- A small lid on the side of a robot's base covers the back-up cells. This seal keeps washing water out, IP67, and is disturbed at every change of cells.
- All sizes are from the lid's centre, x across and y up.
- Lid rim: 74 × 112 mm, corner radius 8 mm, on a wall 4 mm thick.
- Two M4 screws at (0, 49) and (0, −49). Round each the lid has a post 13.5 mm across, and on its end a metal land of 6.1 mm diameter that stops it 2 mm from the casting. The threads run right through the casting's wall into the base, so the screws go in with a sealing threadlocker.
- The cell holder's flange, 62 × 83 mm and 2 mm thick, lies on the same face inside the lid and must stay clear.
- Screw torque is held to 1.2 N m.
- 400 a year.

Two lightly tightened screws have to close a rim 112 mm long, so the seal must be very soft. I take closed-cell foam, 3 mm free and 2 mm squeezed, die cut from sheet.

The holder's flange decides the frame's width. An opening of 64 × 102 mm leaves 1 mm beside the flange, and the frame is then 4.7 mm wide, with its outer edge 0.3 mm inside the lid's. The lid's wall presses 3.7 mm of that width.

Both screws lie right at the edge of that opening. A round ear therefore carries the foam 3 mm past each hole, where the lid's post presses it, so that water following a screw can't creep across to the cells. The foam can't stop what runs on down the thread into the base: the threadlocker does that, and must be renewed at every change of cells. The ears end 1.35 mm short of the flange. The holes are 6.3 mm, just clear of the lands, because foam caught under a land would hold the lid off its stop. Where an ear meets the frame the corner is rounded 0.5 mm.

The model, in CadQuery:

```python
"""Battery gasket."""

import cadquery as cq

GASKET = 3
LAND = 0.8
CLEARANCE = {3: 3.4, 4: 4.5, 5: 5.5, 6: 6.6, 8: 9, 10: 11}

# Battery lid
width, height, corner = 74, 112, 8
screws = [(0, 49), (0, -49)]
size = 4

gap = 0.3
web = 5

bore = CLEARANCE[size] / 2 + LAND + 0.1
eye = bore + GASKET

eyes = cq.Workplane("XY").pushPoints(screws).circle(eye).extrude(GASKET)
hole = (
    cq.Workplane("XY")
    .rect(width - 2 * web, height - 2 * web)
    .extrude(GASKET)
    .edges("|Z")
    .fillet(corner - web)
    .cut(eyes)
)
# The nooks where the eyes meet the ends of the opening
hole = (
    hole.edges("|Z")
    .filter(lambda e: abs(e.Center().x) < eye and abs(e.Center().y) > height / 2 - web - 0.01)
    .fillet(0.5)
)

piece = (
    cq.Workplane("XY")
    .rect(width - 2 * gap, height - 2 * gap)
    .extrude(GASKET)
    .edges("|Z")
    .fillet(corner - gap)
    .cut(hole)
    .cut(cq.Workplane("XY").pushPoints(screws).circle(bore).extrude(GASKET))
)

result = piece
```
